At the far end of a robot's tracked arm, an idler wheel has to be held, tensioned and taken out. Put x = 0 on its axis, pointing away from the body, and z = 0 at the track's middle, outward.

The 8 mm axle carries a wheel 47 mm across with spacers, filling z = −22.5 to 20. Its head bears on z = 23.5. At the other end a 12 x 1 mm washer meets a shoulder at z = −27. The axle must enter from the tip and move back 5 mm to slip the track on. M3 set screws through it at z = 21.75 and −24.25 then push it outward.

A servo's ears rest on z = −5.5, bolted at x = −50.65, y = ±5; its case ends at x = −55.2 and slides 0.7 mm. Two rails key on at x = −32.5, y = ±10. A tie plate lies on z = 23.5, over the ear bolts.

The track pulls with 40 N toward the body, and the ground pushes 24 N across. Quantity: four a year, used in dust.

Open slots answer both entry and tensioning. They are 8.25 mm wide and end flat at x = −9, which gives the axle its 5 mm of travel and the set screws a face to push on.

Each slot splits its prong into two fingers 5.9 mm high. The outer prong is the thinner, at 3.5 mm. It takes about 13 N of the 24, and 13 × 9 / (3.5 × 5.9² / 6) is near 6 MPa. The fork is printed in PETG on its edge, so the fingers bend along the layers; supports fill the slots.

The inner prong is 5.5 mm thick, because a recess 1 mm deep lets the washer lie flush and slide along. A block 7 mm thick joins the prongs and stops at x = −29, so the wheel clears it by 0.5 mm when fully back.

A 6 mm web reaches under the servo's ears and is 5.5 mm deeper beside the block. Pockets hold the nuts, and grooves take the rails' keys.

The model, in OpenSCAD:

```openscad
// Tip fork. Its origin is on the idler's axis.

$fn = 96;
eps = 0.01;

ARM = 135; // swivel axis to idler axis
MOTOR_AT = 49.5; // swivel axis to the drive servo's shaft
PLAY = 0.25; // for the axle in its slots, the washers and the ends of the rails' keys
LEAD_IN = 0.5;
LAYER = 0.25; // printed heights are whole layers
M3_CLEAR = 3.4;
PILOT_30 = 2.4;
M3_AF = 5.5;
// bore, outside, thickness: ISO 7089 and ISO 7093
M3_WASHER = [3.2, 7, 0.5];
M4_WASHER = [4.3, 12, 1];
NUT_PLAY = 0.2;
SV_L = 40.4;
// ear holes
SV_PITCH = 49.5;
SV_ACROSS = 10;
SV_AX = 10.1; // shaft from the nearer end
SV_MID = SV_AX - SV_L / 2;
SV_FAR = SV_MID - SV_PITCH / 2;
SV_SIDES = [-SV_ACROSS / 2, SV_ACROSS / 2];
B688 = [8, 16, 5, 10.6, 13.4];
DRUM_HALF = 14;
FLANGE_T = 5;
WHEEL_HALF = DRUM_HALF + FLANGE_T;
IDLER_END = -WHEEL_HALF - 2.5; // the idler is wider on its inner side
RUN_GAP = 1;
FORK_W = 20;
OUTER_T = 3.5;
TIP_PRONG_T = 5.5;
OUTER_Z = WHEEL_HALF + RUN_GAP;
FORK_FACE = OUTER_Z + OUTER_T;
TIP_PRONG_Z = IDLER_END - RUN_GAP - TIP_PRONG_T;
PRONG_END = 9;
PRONG_CORNER = 3;
TIP_BLOCK = [-36, -29];
// underside of the drive servo's ears
EAR_Z = -5.5;
WEB_T = 6;
WEB_STEP = 5.5;
EAR_NUT_DEEP = 3;
TIE_NUT_DEEP = 1.5;
SERVO_SLIDE = 0.8; // room at each end of the drive servo, which slides on its ear holes to tension the belt
SLACK = 5;
SLOT_END = -B688[0] / 2 - SLACK;
IDLER_SEAT = TIP_PRONG_Z + M4_WASHER[2];
RAIL_W = 16;
RAIL_KEY = [2.8, 1.5];

w = FORK_W / 2;
inner = TIP_PRONG_Z + TIP_PRONG_T;
seat = M4_WASHER[1] / 2 + PLAY;
ear = MOTOR_AT - SV_FAR - ARM;
rail = (TIP_BLOCK[0] + TIP_BLOCK[1]) / 2;
servo_end = MOTOR_AT - SV_AX + SV_L + SERVO_SLIDE - ARM;
ear_end = ear + M3_WASHER[1] / 2 + PLAY;
foot_chamfer = 2;


// Prongs, block and web, seen from the side: x and z
module side_profile() {
    polygon([
        [TIP_BLOCK[0] + foot_chamfer, TIP_PRONG_Z],
        [PRONG_END, TIP_PRONG_Z],
        [PRONG_END, inner],
        [TIP_BLOCK[1], inner],
        [TIP_BLOCK[1], OUTER_Z],
        [PRONG_END, OUTER_Z],
        [PRONG_END, FORK_FACE],
        [servo_end, FORK_FACE],
        [servo_end, OUTER_Z],
        [TIP_BLOCK[0], OUTER_Z],
        [TIP_BLOCK[0], EAR_Z + WEB_T],
        [servo_end, EAR_Z + WEB_T],
        [servo_end, EAR_Z],
        [ear_end, EAR_Z],
        [ear_end, EAR_Z - WEB_STEP],
        [TIP_BLOCK[0], EAR_Z - WEB_STEP],
        [TIP_BLOCK[0], TIP_PRONG_Z + foot_chamfer]
    ]);
}

// The fork from above, with chamfered corners at the prongs' end
module outline() {
    root = servo_end - 1;
    polygon([
        [root, -w],
        [PRONG_END - PRONG_CORNER, -w],
        [PRONG_END, PRONG_CORNER - w],
        [PRONG_END, w - PRONG_CORNER],
        [PRONG_END - PRONG_CORNER, w],
        [root, w]
    ]);
}

module body() {
    intersection() {
        rotate([90, 0, 0])
            linear_extrude(FORK_W + 2, center = true)
                side_profile();
        translate([0, 0, TIP_PRONG_Z - 1])
            linear_extrude(FORK_FACE - TIP_PRONG_Z + 2)
                outline();
    }
}

// Open slots for the axle; its set screws bear on their flat ends
module axle_slots() {
    slot_w = B688[0] + PLAY;
    translate([PRONG_END, 0, TIP_PRONG_Z - eps])
        linear_extrude(FORK_FACE - TIP_PRONG_Z + 2 * eps) {
            offset(r = 1.5) offset(delta = -1.5)
                square([2 * (PRONG_END - SLOT_END), slot_w], center = true);
            rotate(45)
                square((slot_w + 2 * LEAD_IN) * sqrt(0.5), center = true);
        }
}

// The washer lies flush
module washer_seat() {
    translate([0, 0, TIP_PRONG_Z - eps])
        linear_extrude(IDLER_SEAT - TIP_PRONG_Z + eps)
            hull()
                for (x = [-SLACK, 2 * PRONG_END + SLACK])
                    translate([x, 0]) circle(seat);
}

module nut_pocket(z0, z1) {
    translate([0, 0, z0])
        rotate(30)
            cylinder(d = (M3_AF + NUT_PLAY) / cos(30), h = z1 - z0, $fn = 6);
}

// Holes and nut pockets for the servo's ear and for the tie plate; groove and pilot hole for both rails.
module fork_fixings() {
    for (v = SV_SIDES)
        translate([ear, v, 0]) {
            translate([0, 0, EAR_Z - eps])
                cylinder(d = M3_CLEAR, h = FORK_FACE - EAR_Z + 2 * eps);
            nut_pocket(EAR_Z + WEB_T - EAR_NUT_DEEP, EAR_Z + WEB_T + eps);
            nut_pocket(OUTER_Z - eps, OUTER_Z + TIE_NUT_DEEP);
        }

    key = RAIL_KEY[0] + NUT_PLAY;
    deep = RAIL_KEY[1] + LAYER;
    for (e = [0, 1])
        mirror([0, e, 0])
            translate([rail - key / 2, w - deep, -RAIL_W / 2 - PLAY])
                cube([key, deep + eps, RAIL_W + 2 * PLAY]);

    translate([rail, 0, 0])
        rotate([90, 0, 0])
            cylinder(d = PILOT_30, h = FORK_W + 2 * eps, center = true);
}


difference() {
    body();
    axle_slots();
    washer_seat();
    fork_fixings();
}
```
